The top shell of a micro servo encloses its gears and guides the output. Heights are from the servo's base, x from the output axis toward the motor, in mm.
- Sits at 15.8 on a 22.5 × 12 shell starting at x −6, over a lip 0.8 high and 0.95 in from the sides.
- Output gear: 9.64 across, top at 25.1; its 5 mm neck rises to an arm whose 7 mm hub starts at 27.6; beyond the hub the arm's underside is at 30.1. Tooth force 40 N.
- Arm stops: a lug on that gear, radii 3.3 to 4.8, 41.5° wide, top at 26.0, points to −x at neutral and must stop 95° either way.
- Wheel at x 0: 10.16 across, heights 17.1 to 18.3. Wheels at x 6: up to 9.42 across, heights 16.05 to 20.45.
- Pin, 1 across, x 6, ends at 27.2; the gear on it ends at 25.2, 3.62 across.
- Four 1 mm thread-forming screws from below, 1.25 from the sides, tips at 20.6.
- Aircraft pocket 12.2 × 23.5, up to height 20.
- Label 10 × 6 on top.
- Yearly need: 200,000.

The output gear and the pinion beside it stand above the other wheels, so only a round boss of 11.4 mm and a smaller one over the pin rise to 27 mm. The remaining roof stays at 22.5 mm, which saves material. Walls are 0.9 mm, thinning to about 0.7 round the wheels; PA6 fills them and bears the screw threads.

The neck runs in a moulded sleeve of 5.08 mm bore, extended below and above the roof to give 2.05 mm of bearing after its lead-in. The pin enters a 0.98 mm socket that also rises above the roof, for 1.55 mm of grip.

Two ribs from the sleeve to the wall form the stops. They overlap the lug by 1.5 × 0.75 mm. A third rib braces the socket.

The screws cut about 2.5 mm into 0.8 mm pilots in the corner posts. Stubs 0.2 and 0.6 mm proud at the ends bring the length to 23.3 mm, which takes up the pocket's length. The label lies in a 0.2 mm recess.

The part in build123d (millimetres):

```python
"""Gear cover."""

from collections import namedtuple
from functools import cache
from math import cos, radians, sin, tan
from build123d import *

UP = (Align.CENTER, Align.CENTER, Align.MIN)
DRAFT = 0.5
LENGTH, WIDTH, HEIGHT = 22.5, 12, 22.5
AXIS_FROM_END = 6
CASE_X = LENGTH / 2 - AXIS_FROM_END
CABLE_END, MOTOR_END = -AXIS_FROM_END, LENGTH - AXIS_FROM_END
TOP_SEAM = 15.8
CORNER_R = 0.7
EDGE_R = 0.15
WALL, INSIDE_R = 0.9, 0.25
END_PLAY = 0.05  # at each thrust face
NECK_PLAY = 0.08
BOTTOM_PLAY = 0.25
LIGHT_PRESS = 0.02
PASS_GAP = 0.1  # between still and moving faces that bear nothing
LEAD_IN = 0.3
SMALL_LEAD_IN = 0.2
BOSS_D, PIN_BOSS_D, BOSS_H, BOSS_EDGE_R = 11.4, 5.5, 4.5, 0.4
STUB_T, CABLE_STUB, MOTOR_STUB = 2.2, 0.2, 0.6
RECESS_W, RECESS_DEPTH, RECESS_RIM = 10.2, 0.2, 0.4
RECESS_L = 6.5
COVER_T = 1.1
WHEEL_ROOM_D, GEAR_ROOM_D, PINION_ROOM_D = 10.5, 10, 4.2  # round the second wheel, the output wheel and its pinion
SLEEVE_D, SLEEVE_DROP, SLEEVE_RISE = 6.4, 0.95, 0.5  # the output's bearing, below and above the roof: 5 MPa at stall
SOCKET_D, SOCKET_RISE = 2.8, 1.2  # the gear pin's socket, which goes on above the roof: 22 MPa at stall
STOP_ARC, STOP_RIB_T = 12, 0.7
ROOF_Z = HEIGHT + BOSS_H
CEILING_Z = ROOF_Z - WALL
SLEEVE_Z = CEILING_Z - SLEEVE_DROP
PAD_H = 0.2
SCREW_D = 1
SCREW_INSET = 1.25
POST = 2.5
SCREW_HOLE_D, SCREW_PILOT_D, SCREW_PILOT_Z, SCREW_PILOT_DEPTH = 1.1, 0.8, 18.1, 3.2
SCREWS = [(x, y) for x in (CABLE_END + SCREW_INSET, MOTOR_END - SCREW_INSET) for y in (SCREW_INSET - WIDTH / 2, WIDTH / 2 - SCREW_INSET)]
Teeth = namedtuple("Teeth", "module count angle shift tip_d root_d")
OUTPUT_WHEEL = Teeth(0.35, 26, 25, -0.1, 9.64, 8.25)
PIN_X = 6
PIN_D, PIN_L, PIN_Z = 1, 14, 13.2  # hardened dowel
FIRST_W = 0.7
SECOND_W = 1.2
WHEEL_GAP = 0.35
FIRST_Z = TOP_SEAM + PAD_H + END_PLAY
SECOND_Z = FIRST_Z + FIRST_W + WHEEL_GAP
THIRD_Z = SECOND_Z + SECOND_W + WHEEL_GAP
SOCKET_Z = SLEEVE_Z + PASS_GAP
NECK_D = 5
LUG_ARC = 3 * 360 / OUTPUT_WHEEL.count  # the lug stands on three filled tooth gaps that never mesh
SWING = 95  # each way from neutral to a stop


def at_height(z):
    return Plane.XY.offset(z)


def drafted(outline, z, depth, end_r=0):
    """A prism that starts as the outline at height z, narrows by the draft and may end in a rounded edge."""
    with BuildPart() as prism:
        extrude(at_height(z) * outline, depth, dir=(0, 0, 1))
        sides = prism.faces().filter_by(Plane.XY, reverse=True)
        draft(sides, at_height(z), DRAFT if depth > 0 else -DRAFT)
        if end_r:
            fillet(prism.edges().group_by(Axis.Z)[-1 if depth > 0 else 0], end_r)
    return prism.part


def case_outline():
    with BuildSketch() as outline:
        with Locations((CASE_X, 0)):
            RectangleRounded(LENGTH, WIDTH, CORNER_R)
    return outline.sketch


def corner_blocks(size, where=SCREWS):
    """Squares that reach size in from the case's corners, rounded about the screws."""
    with BuildSketch() as blocks:
        with Locations([(CABLE_END if x < 0 else MOTOR_END, WIDTH / 2 * (1 if y > 0 else -1)) for x, y in where]):
            RectangleRounded(2 * size, 2 * size, size - SCREW_INSET)
    return blocks.sketch


def room_outline(play=0):
    """The inside of a shell at its seam, between the four screw posts."""
    with BuildSketch() as room:
        with Locations((CASE_X, 0)):
            Rectangle(LENGTH - 2 * (WALL + play), WIDTH - 2 * (WALL + play))
        add(corner_blocks(POST + play), mode=Mode.SUBTRACT)
    return room.sketch


def polar(radius, angle):
    return radius * cos(radians(angle)), radius * sin(radians(angle))


def sector(inner, outer, start, end):
    with BuildSketch() as ring:
        with BuildLine():
            CenterArc((0, 0), inner, start, end - start)
            CenterArc((0, 0), outer, start, end - start)
            Line(polar(inner, start), polar(outer, start))
            Line(polar(inner, end), polar(outer, end))
        make_face()
    return ring.sketch


def lead_in(d, z, way=1, size=LEAD_IN, at=(0, 0)):
    """The cone that chamfers the mouth of a bore at height z; the bore runs toward way."""
    with BuildPart() as cone:
        with Locations(Plane((*at, z), z_dir=(0, 0, way))):
            Cone(d / 2 + size, d / 2, size, align=UP)
    return cone.part


def screw_holes(narrow_z, wide_z):
    """The four clearance holes, drafted toward the shell's open side."""
    depth = abs(wide_z - narrow_z)
    with BuildPart() as holes:
        with Locations([Plane((x, y, narrow_z), z_dir=(0, 0, wide_z - narrow_z)) for x, y in SCREWS]):
            Cone(SCREW_HOLE_D / 2, SCREW_HOLE_D / 2 + depth * tan(radians(DRAFT)), depth, align=UP)
    return holes.part


@cache
def gear_cover_skin():
    with BuildPart() as skin:
        extrude(at_height(TOP_SEAM) * case_outline(), HEIGHT - TOP_SEAM, taper=DRAFT)
        fillet(skin.edges().group_by(Axis.Z)[-1], EDGE_R)
        with BuildSketch(at_height(TOP_SEAM)):
            with Locations((CASE_X + (MOTOR_STUB - CABLE_STUB) / 2, 0)):
                Rectangle(LENGTH + CABLE_STUB + MOTOR_STUB, WIDTH)
        extrude(amount=STUB_T, taper=DRAFT)
        with BuildSketch(at_height(HEIGHT)):
            Circle(BOSS_D / 2)
            with Locations((PIN_X / 2, 0)):
                SlotCenterToCenter(PIN_X, PIN_BOSS_D)
        extrude(amount=BOSS_H, taper=DRAFT)
        fillet(skin.edges().group_by(Axis.Z)[-1], BOSS_EDGE_R)
        with Locations((0, 0, ROOF_Z)):
            Cylinder(SLEEVE_D / 2, SLEEVE_RISE, align=UP)
        with Locations((PIN_X, 0, ROOF_Z)):
            Cylinder(SOCKET_D / 2, SOCKET_RISE, align=UP)
        fillet(skin.edges().group_by(Axis.Z)[-1], BOSS_EDGE_R)
        with BuildSketch(at_height(HEIGHT)):
            with Locations((MOTOR_END - RECESS_RIM - RECESS_L / 2, 0)):
                RectangleRounded(RECESS_L, RECESS_W, EDGE_R)
        extrude(amount=-RECESS_DEPTH, mode=Mode.SUBTRACT)
    return skin.part


plate_z = HEIGHT - COVER_T
stop_angle, rib_start = 180 - SWING - LUG_ARC / 2, SLEEVE_D / 2 - SMALL_LEAD_IN
with BuildPart() as cover:
    add(gear_cover_skin())
    add(drafted(room_outline(), TOP_SEAM, plate_z - TOP_SEAM, INSIDE_R), mode=Mode.SUBTRACT)
    # The walls are scalloped round the second wheel
    with BuildSketch(at_height(TOP_SEAM)):
        Circle(WHEEL_ROOM_D / 2)
    extrude(amount=THIRD_Z + WHEEL_GAP - TOP_SEAM, taper=DRAFT, mode=Mode.SUBTRACT)
    # Room for the output wheel and its pinion; its small corner clears the stop lug
    with BuildSketch(mode=Mode.PRIVATE) as gear_room:
        Circle(GEAR_ROOM_D / 2)
        with Locations((PIN_X, 0)):
            Circle(PINION_ROOM_D / 2)
    add(drafted(gear_room.sketch, plate_z - COVER_T, CEILING_Z - plate_z + COVER_T, EDGE_R), mode=Mode.SUBTRACT)
    # Plain bearing of the output
    with Locations((0, 0, SLEEVE_Z)):
        Cylinder(SLEEVE_D / 2, SLEEVE_DROP, align=UP)
        Cylinder((NECK_D + NECK_PLAY) / 2, SLEEVE_DROP + WALL + SLEEVE_RISE, align=UP, mode=Mode.SUBTRACT)
    add(lead_in(NECK_D + NECK_PLAY, SLEEVE_Z), mode=Mode.SUBTRACT)
    # End stops for the output gear's lug: two ribs from the sleeve to the wall. A third rib braces the pin's socket
    with BuildSketch(at_height(SOCKET_Z)):
        for start in (-stop_angle, stop_angle - STOP_ARC):
            add(sector(rib_start, (GEAR_ROOM_D + BOSS_D) / 4, start, start + STOP_ARC))
        with Locations((rib_start, 0)):
            Rectangle(PIN_X + (PINION_ROOM_D + PIN_BOSS_D) / 4 - rib_start, STOP_RIB_T, align=(Align.MIN, Align.CENTER))
        with Locations((PIN_X, 0)):
            Circle(SOCKET_D / 2)
    extrude(amount=CEILING_Z + WALL / 2 - SOCKET_Z)
    with Locations((PIN_X, 0, SOCKET_Z)):
        Cylinder((PIN_D - LIGHT_PRESS) / 2, PIN_Z + PIN_L + BOTTOM_PLAY - SOCKET_Z, align=UP, mode=Mode.SUBTRACT)
    add(lead_in(PIN_D - LIGHT_PRESS, SOCKET_Z, at=(PIN_X, 0)), mode=Mode.SUBTRACT)
    # Stepped holes of the case screws: clearance, then the pilot
    add(screw_holes(SCREW_PILOT_Z, TOP_SEAM), mode=Mode.SUBTRACT)
    add([lead_in(SCREW_PILOT_D, SCREW_PILOT_Z, size=(SCREW_D - SCREW_PILOT_D) / 2, at=screw) for screw in SCREWS], mode=Mode.SUBTRACT)
    with Locations([(x, y, SCREW_PILOT_Z) for x, y in SCREWS]):
        Cone(SCREW_PILOT_D / 2, SCREW_PILOT_D / 2 - SCREW_PILOT_DEPTH * tan(radians(DRAFT)), SCREW_PILOT_DEPTH, align=UP, mode=Mode.SUBTRACT)

result = cover.part
```
